A push rod of a hand exoskeleton ends in a ball that is built from two halves inside its socket. This is the half that holds the nut. Each device has four, so 160 a year.

Datum: the ball's centre, Z up, this half toward +Y. The socket's radius is 7.9 mm. Four stiff petals stand at 45° to the axes and close to a radius of 7.2 mm at 3.3 mm up. The sides toward ±Y are open. Round the socket's dish, a flat floor lies 6.4 mm below the centre.

The rod's shoulder rests 6.1 mm above the centre. Below it a tenon of 6.9 mm (X) × 4.6 mm (Y) reaches down 8 mm. An M2 screw crosses it along Y, 1.7 mm up, into a self-locking nut 4 mm across flats and 2.2 mm high.

The rod carries 50 N, pitches 30° or more and swings 15°, but may lean sideways by only about 6°. It runs dry, indoors.

The petals will not flex, so each half must pass them alone. The split leaves 1.2 mm between the halves, which lets them move together on the way in. The tenon then holds them apart.

The running face has a radius of 7.7 mm, for 0.4 mm of play on the diameter. PLA is printed upside down on the flat top at 6.1 mm, so no support marks that face.

A flat cheek at 6 mm carries a peg of 4.2 mm, set 3.7 mm below the centre. Its underside is 0.6 mm above the floor and lands after about 6° of lean. The peg ends at 6.8 mm, inside the petals, so pitch and swing stay free.

The pocket for the tenon is 8.4 mm deep, so the shoulder seats before the tip. The nut is pressed into a hexagon 2.2 mm deep and ends level with the cheek. It pulls on 1.5 mm of plastic beside the tenon.

The part in CadQuery (millimetres):

```python
"""Ball half. The half that holds the nut."""

import math

import cadquery as cq

EDGE = 0.4  # broken edges and lead-ins on printed pieces
SOCKET_R = 7.9
BALL_PLAY, BALL_FLAT = 0.4, 6.1
BALL_GAP = 1.2  # between the halves
BALL_R = SOCKET_R - BALL_PLAY / 2
PEG_D, PEG_DOWN, PEG_EDGE = 4.2, 3.7, 0.8  # a peg meets the flat floor round the socket when its rod leans, and so keeps the rod upright
BALL_W, PEG_SPAN = 12, 13.6  # the pegs stand on two flat cheeks and end inside the petals, so that the wrist cannot force them
MORTISE_L, MORTISE_W, MORTISE_R, MORTISE_DEPTH = 7, 4.6, 0.6, 8.4
SCREW_UP = 1.7
SCREW_SEAT = 3.8
SCREW_CLEAR = 2.2  # through both halves and the tenon, so that screw and nut draw all three together
NUT_AF = 4


def ball_half(side):
    """The half toward side * Y; origin at the ball's centre."""
    pegs = (
        cq.Workplane("XZ", origin=(0, 0, -PEG_DOWN))
        .cylinder(PEG_SPAN, PEG_D / 2)
        .faces("|Y")
        .edges()
        .fillet(PEG_EDGE)
    )
    cheeks = cq.Workplane("XY", origin=(0, 0, BALL_FLAT - 1.5 * BALL_R)).box(3 * BALL_R, BALL_W, 3 * BALL_R)
    mortise = (
        cq.Workplane("XY", origin=(0, 0, BALL_FLAT - MORTISE_DEPTH))
        .box(MORTISE_L, MORTISE_W, MORTISE_DEPTH, centered=(True, True, False))
        .edges("|Z")
        .fillet(MORTISE_R)
    )
    mouth = cq.selectors.BoxSelector(
        (-MORTISE_L / 2 - 0.1, -MORTISE_W / 2 - 0.1, BALL_FLAT - 0.1),
        (MORTISE_L / 2 + 0.1, MORTISE_W / 2 + 0.1, BALL_FLAT + 0.1),
        boundingbox=True,
    )
    screw = cq.Workplane("XZ", origin=(0, 0, SCREW_UP)).cylinder(BALL_W, SCREW_CLEAR / 2)
    half_space = cq.Workplane("XY", origin=(0, side * (BALL_GAP / 2 + 1.5 * BALL_R), 0)).box(
        3 * BALL_R, 3 * BALL_R, 3 * BALL_R
    )
    return (
        cq.Workplane("XY")
        .sphere(BALL_R)
        .intersect(cheeks)
        .union(pegs)
        .cut(mortise)
        .faces(">Z")
        .edges(mouth)
        .chamfer(EDGE)
        .cut(screw)
        .intersect(half_space)
    )


half = ball_half(1)
nut = (
    cq.Workplane("XZ", origin=(0, SCREW_SEAT, SCREW_UP))
    .polygon(6, NUT_AF / math.cos(math.pi / 6))
    .extrude(-BALL_R)
)

result = half.cut(nut)
```
